- Lower half of a hand mixer's gearbox: holds grease, spindles, worm thrust and motor.
- Datum: midway between spindles on the worm's axis; x to the motor, z up. Millimetres.
- Spindles Ø12 at y ±18; wheels radius 15.9, z ±3.5; shoulders Ø16 at z −2. Side load 250 N.
- Felt seals Ø18 × 3 below the bearings.
- Worm Ø7.2; nose Ø4 to x −11.5. Thrust 79 N through a Ø4 ball, an M4 × 8 screw and two nuts, 7 × 2.2.
- Motor Ø35.8: face x 27, boss Ø13 × 4.5, M3 holes z ±12.5.
- Lid: 47 × 75 from x −20, at z 7; Ø5.8 recesses 0.8 deep, screws at x −16 and 23, y ±33.5.
- Housing: bore radius 40.5; ribs at x −2.1 (beyond y ±37.6) and x 27.2 (beyond y ±24); boss x 18, y −26.5, z −16. Fall load 680 N along x.
- 60 °C. 150,000 a year.

Worm and wheels only mesh well if their distances hold when warm, so one stiff moulding in glass-filled nylon carries both lower bearings, the thrust and the motor.

It is a tray with a 2 mm floor at z −7. The bearings stand 4.8 mm above that floor, under the wheels, so grease doesn't run straight into them. Each is 6.3 mm long: 250 / (12 × 6.3) = 3.3 MPa. Below each, a 17.6 mm cup grips the felt.

At the front, a cored block has a pocket that drops one nut in from above; the other locks it from outside. The nose hole is 4.4 mm, so the worm runs free and is caught only in a jam.

The motor bolts to a 3 mm wall with a 13.1 mm hole for its boss. In a fall toward the nose, two keys, 79 mm over both, meet the housing's ribs; toward the heel, the rear wall does. A forked ear takes the housing screw.

CAD program (FreeCAD, mm):

```python
"""Gear frame. The tray for the grease, with the lower bearings, the thrust screw's nut pocket and the motor's seat."""

import math

import FreeCAD as App
import Part
from FreeCAD import Vector

R, WALL, DRAFT = 42.5, 2, 0.7
PILOT_D = 2.3
CLEAR_D = 3.2
BEATER_Y = 18
SPINDLE_D = 12
HUB_Z = 2
HUB_R = 8
BOX_FRONT, MOTOR_X, BOX_W, BOX_Z, POST_R = -20, 27, 75, 7, 4
LID_SCREWS = [(x, y * (BOX_W / 2 - POST_R)) for x in (BOX_FRONT + POST_R, MOTOR_X - POST_R) for y in (-1, 1)]
MOTOR_WALL, MOTOR_SCREWS = 3, (-12.5, 12.5)
NOSE_HOLE = 4.4
NOSE_GUIDE_X = -9
NUT_AF, NUT_T, NUT_X = 7, 2.2, BOX_FRONT + 0.3  # ISO 4035 M4
KEY_X = -0.5
KEY_L = 3
EAR_X, EAR_Y, EAR_Z, EAR_T = 18, 26.5, 16, 2.5
FELT_D = 18
FELT_T = 3
FELT_Z = -11.5
BEARING_D = SPINDLE_D + 0.25
MOTOR_D = 35.8

X, Z = Vector(1, 0, 0), Vector(0, 0, 1)


def rect(x, y, length, width):
    """The corners of a rectangle centred on x, y, counterclockwise."""
    a, b = length / 2, width / 2
    return [(x - a, y - b), (x + a, y - b), (x + a, y + b), (x - a, y + b)]


def drafted(points, z, height, draft):
    """A prism on a convex, counterclockwise outline at z, which narrows by the draft angle."""
    inset = abs(height) * math.tan(math.radians(draft))
    start, end = [], []
    for i, (x, y) in enumerate(points):
        x0, y0 = points[i - 1]
        x1, y1 = points[(i + 1) % len(points)]
        n0 = Vector(y0 - y, x - x0, 0).normalize()
        n1 = Vector(y - y1, x1 - x, 0).normalize()
        start.append(Vector(x, y, z))
        end.append(Vector(x, y, z + height) + (n0 + n1) * (inset / (1 + n0.dot(n1))))
    return Part.makeLoft([Part.makePolygon(p + p[:1]) for p in (start, end)], True, True)


def box_outline(z, radius):
    """The box's outline at z, rounded about the lid's screws."""
    corners = [LID_SCREWS[i] for i in (3, 1, 0, 2)]
    arcs = [
        Part.makeCircle(radius, Vector(x, y, z), Z, 90 * i, 90 * i + 90) for i, (x, y) in enumerate(corners)
    ]
    edges = []
    for i, arc in enumerate(arcs):
        following = arcs[(i + 1) % 4]
        edges += [arc, Part.makeLine(arc.Vertexes[-1].Point, following.Vertexes[0].Point)]
    return Part.Wire(edges)


def ear():
    """The fork by which the lid, and mirrored the frame, is screwed to the near shell."""
    r = CLEAR_D / 2
    left, right = Vector(EAR_X - r, 0, EAR_Z), Vector(EAR_X + r, 0, EAR_Z)
    end = Part.Arc(left, Vector(EAR_X, 0, EAR_Z - r), right).toShape()
    sides = Part.makePolygon([right, right + Z * 8, left + Z * 8, left])
    slot = Part.Face(Part.Wire([end] + sides.Edges)).extrude(Vector(0, -R, 0))
    return drafted(
        rect(EAR_X, EAR_T / 2 - EAR_Y, 8.5, EAR_T + 0.12), BOX_Z + WALL, EAR_Z + 3.5 - BOX_Z - WALL, 0.5
    ).cut(slot)


middle, long, seat = (BOX_FRONT + MOTOR_X) / 2, MOTOR_X - BOX_FRONT, MOTOR_X - MOTOR_WALL
profile = [(seat - 0.35, 0), (seat - 0.1, -20), (MOTOR_X, -20), (MOTOR_X, 20), (seat - 0.1, 20)]
disc = (
    Part.Face(Part.makePolygon([Vector(x, -20, z) for x, z in profile + profile[:1]]))
    .extrude(Vector(0, 40, 0))
    .common(Part.makeCylinder(MOTOR_D / 2 + 0.5, 2 * MOTOR_X, Vector(0, 0, 0), X))
)

depth = 2 * BOX_Z + WALL
frame = Part.makeLoft(
    [
        box_outline(BOX_Z, POST_R),
        box_outline(BOX_Z - depth, POST_R - depth * math.tan(math.radians(DRAFT))),
    ],
    True,
    True,
)
# keys, against the shells' front ribs
keys = drafted(rect(KEY_X, 0, KEY_L, BOX_W + 4), BOX_Z, -depth, DRAFT)
frame = frame.fuse(keys)

# the tray's hollow; the posts and the block in it widen towards the floor
spread = 2 * BOX_Z * math.tan(math.radians(DRAFT))
hollow = drafted(
    rect(middle - 0.7, 0, long - 2 * WALL - 1.4, BOX_W - 2 * WALL), BOX_Z, -2 * BOX_Z, DRAFT
)
for x, y in LID_SCREWS:
    hollow = hollow.cut(Part.makeCone(POST_R - 0.5 + spread, POST_R - 0.5, 2 * BOX_Z, Vector(x, y, -BOX_Z)))
block = [(BOX_FRONT, -5.5), (NOSE_GUIDE_X - 3, -5.5), (NOSE_GUIDE_X, -3.7)]  # round the thrust bearing
hollow = hollow.cut(drafted(block + [(x, -y) for x, y in block[::-1]], BOX_Z, -2 * BOX_Z, -DRAFT))
frame = frame.cut(hollow).fuse(disc).fuse(ear().mirror(Vector(0, 0, 0), Z))

for y in (-BEATER_Y, BEATER_Y):  # each bearing stands up under its wheel, clear of the grease, over a cup for the felt
    foot = Vector(0, y, FELT_Z)
    frame = (
        frame.fuse(Part.makeCone(FELT_D / 2 + 1.3, FELT_D / 2 + 1.4, -BOX_Z - FELT_Z, foot))
        .fuse(Part.makeCone(HUB_R + 0.2, HUB_R, -HUB_Z - 0.2 - FELT_Z, foot))
        .cut(Part.makeCylinder(BEARING_D / 2, -FELT_Z, foot))
        .cut(Part.makeCylinder(FELT_D / 2 - 0.2, FELT_T, foot))
    )

# locates the lid
for x, y in LID_SCREWS:
    frame = frame.fuse(Part.makeCylinder(2.8, 0.8, Vector(x, y, BOX_Z)))
    frame = frame.cut(Part.makeCone(PILOT_D / 2 - 0.1, PILOT_D / 2 + 0.05, 2 * BOX_Z, Vector(x, y, 0.8 - BOX_Z)))

nut_spread = 2 * (BOX_Z + 4.2) * math.tan(math.radians(DRAFT))
nut_pocket = drafted(  # the nut drops in here
    rect(NUT_X + WALL + NUT_T / 2 + 0.1, 0, NUT_T + 0.1 + nut_spread, NUT_AF + 0.1 + nut_spread),
    BOX_Z,
    -BOX_Z - 4.2,
    DRAFT,
)
beside = Part.makeBox(2.6, 5.5, 3, Vector(NOSE_GUIDE_X - 3.2 - 1.3, -2.75, BOX_Z - 3))  # cored out beside it
under = Part.makeBox(7, 5.5, 3, Vector(NOSE_GUIDE_X - 5.5 - 3.5, -2.75, -BOX_Z - WALL))  # cored out under it
frame = frame.cut(nut_pocket).cut(beside).cut(under)

# the motor's 13 mm boss
frame = frame.cut(Part.makeCylinder(6.55, 6, Vector(seat - 2, 0, 0), X))

# the worm's nose runs clear in this hole, which only catches it in a jam
frame = frame.cut(Part.makeCylinder(NOSE_HOLE / 2, -NUT_X, Vector(NUT_X, 0, 0), X))
frame = frame.cut(Part.makeCylinder(4.5, 1, Vector(NUT_X - 1, 0, 0), X))

for z in MOTOR_SCREWS:
    frame = frame.cut(Part.makeCylinder(1.7, 8, Vector(seat - 4, 0, z), X))
    frame = frame.cut(Part.makeCylinder(3.1, 1, Vector(seat - 1, 0, z), X))

result = frame.removeSplitter()
Part.show(result)
```
